This is the pin on which a cam roller turns under an indexing dial. Take the dial's underside as zero, measuring down. The dial has a straight 24 mm hole, 50 deep up to its top face, which must stay flat for a tooling plate.

The roller has a bore of 30 and is 23.3 long. It runs on a 26 x 30 x 22 needle cage whose needles roll directly on the pin, in oil, and it needs 0.2 mm of end play. The cam's track is 40 wide down to 25, then curves in to its floor at 31.5.

The cam pushes sideways with up to 6.2 kN, centred 12.5 below the dial, in both directions. A table has eight, so we need 4,800 a year.

Needles run on the pin itself, so it needs a hard, ground skin over a tough core: 16MnCr5, turned, case hardened and ground. A centre in each end serves the grinder, 2.5 mm with a 5.3 mm mouth and 5 deep. With one in the upper end only, the pin couldn't be ground between centres, so the head's underside has one too.

The 26 mm journal steps down to a seat of 24.035, pressed into the 24 mm hole. The step stops against the dial and leaves 23.5 mm above the head, which gives the roller its 0.2 mm of play without shims. The seat uses the full 50 mm and ends flush with the dial's top.

The head is 34 across and only 3 thick. It keeps the roller on and clears the track's floor by 5 mm. Bending is greatest at the relief groove beside the step: 6.2 kN x 13.7 mm on a 23.4 mm section gives about 68 MPa.

The model, in FreeCAD:

```python
"""Follower stud. Pressed in from below up to its shoulder, which sets the roller's end play; the needles run on it.

The solid stands on z = 0, the head's underside, with z up; the dial's underside is at z = 26.5.
DIAL_TOP, DIAL_FOOT_Z, ROLLER_Z and STUD_Z are heights above the table's base.
"""

import math

import FreeCAD as App
import Part
from FreeCAD import Vector

DIAL_TOP = 190
DIAL_FOOT_Z = 140
STUD_D = 24
STUD_JOURNAL_D, STUD_HEAD_D, STUD_HEAD_T = 26, 34, 3
ROLLER_Z = 116.5
STUD_Z = ROLLER_Z - STUD_HEAD_T  # the head lies under the roller, so that needles back all of the cam's contact
STUD_L, STUD_JOURNAL_L, STUD_EDGE = DIAL_TOP - STUD_Z, DIAL_FOOT_Z - STUD_Z, 0.5
STUD_PRESS, PIP_D, PIP_MOUTH, PIP_DEPTH = 0.035, 2.5, 5.3, 5
ROOT_R = 0.6  # a turned inside corner
RELIEF_L, RELIEF_DEPTH = 2.5, 0.3  # where a ground seat meets its shoulder


def outline(*points):
    """A closed profile of (radius, height), to be revolved. A third number rounds that square corner."""
    corners = [Vector(point[0], 0, point[1]) for point in points]
    arcs, starts, ends = [], [], []
    for i, point in enumerate(points):
        corner = corners[i]
        start = end = corner
        arc = None
        if len(point) == 3:
            radius = point[2]
            start = corner + (corners[i - 1] - corner).normalize() * radius
            end = corner + (corners[(i + 1) % len(corners)] - corner).normalize() * radius
            centre = start + end - corner
            middle = centre + (corner - centre).normalize() * radius
            arc = Part.Arc(start, middle, end).toShape()
        arcs.append(arc)
        starts.append(start)
        ends.append(end)

    edges = []
    for i, arc in enumerate(arcs):
        if arc:
            edges.append(arc)
        edges.append(Part.LineSegment(ends[i], starts[(i + 1) % len(starts)]).toShape())
    return Part.Face(Part.Wire(edges))


def relief_groove(r, z, way):
    """DIN 509 E, from a shoulder at z that way along a ground seat."""
    return [(r - RELIEF_DEPTH, z, ROOT_R), (r - RELIEF_DEPTH, z + way * RELIEF_L / 2), (r, z + way * RELIEF_L)]


def solid_of(line):
    """The profile between a turned line and its axis."""
    return outline((0, line[0][1]), *line, (0, line[-1][1]))


STUD_SEAT_R = (STUD_D + STUD_PRESS) / 2
STUD_LINE = [(STUD_HEAD_D / 2 - STUD_EDGE, 0), (STUD_HEAD_D / 2, STUD_EDGE), (STUD_HEAD_D / 2, STUD_HEAD_T), (STUD_JOURNAL_D / 2, STUD_HEAD_T, ROOT_R), (STUD_JOURNAL_D / 2, STUD_JOURNAL_L),
             *relief_groove(STUD_SEAT_R, STUD_JOURNAL_L, 1), (STUD_SEAT_R, STUD_L - STUD_EDGE), (STUD_SEAT_R - STUD_EDGE, STUD_L)]

stud = solid_of(STUD_LINE).revolve(Vector(0, 0, 0), Vector(0, 0, 1), 360)

# to grind it between centres: one in the top, one in the head's underside
for end, inward in ((Vector(0, 0, STUD_L), Vector(0, 0, -1)), (Vector(0, 0, 0), Vector(0, 0, 1))):
    stud = stud.cut(Part.makeCylinder(PIP_D / 2, PIP_DEPTH, end, inward))
    stud = stud.cut(Part.makeCone(PIP_MOUTH / 2, 0, PIP_MOUTH / 2 / math.tan(math.radians(60 / 2)), end, inward))

result = stud
Part.show(result)
```
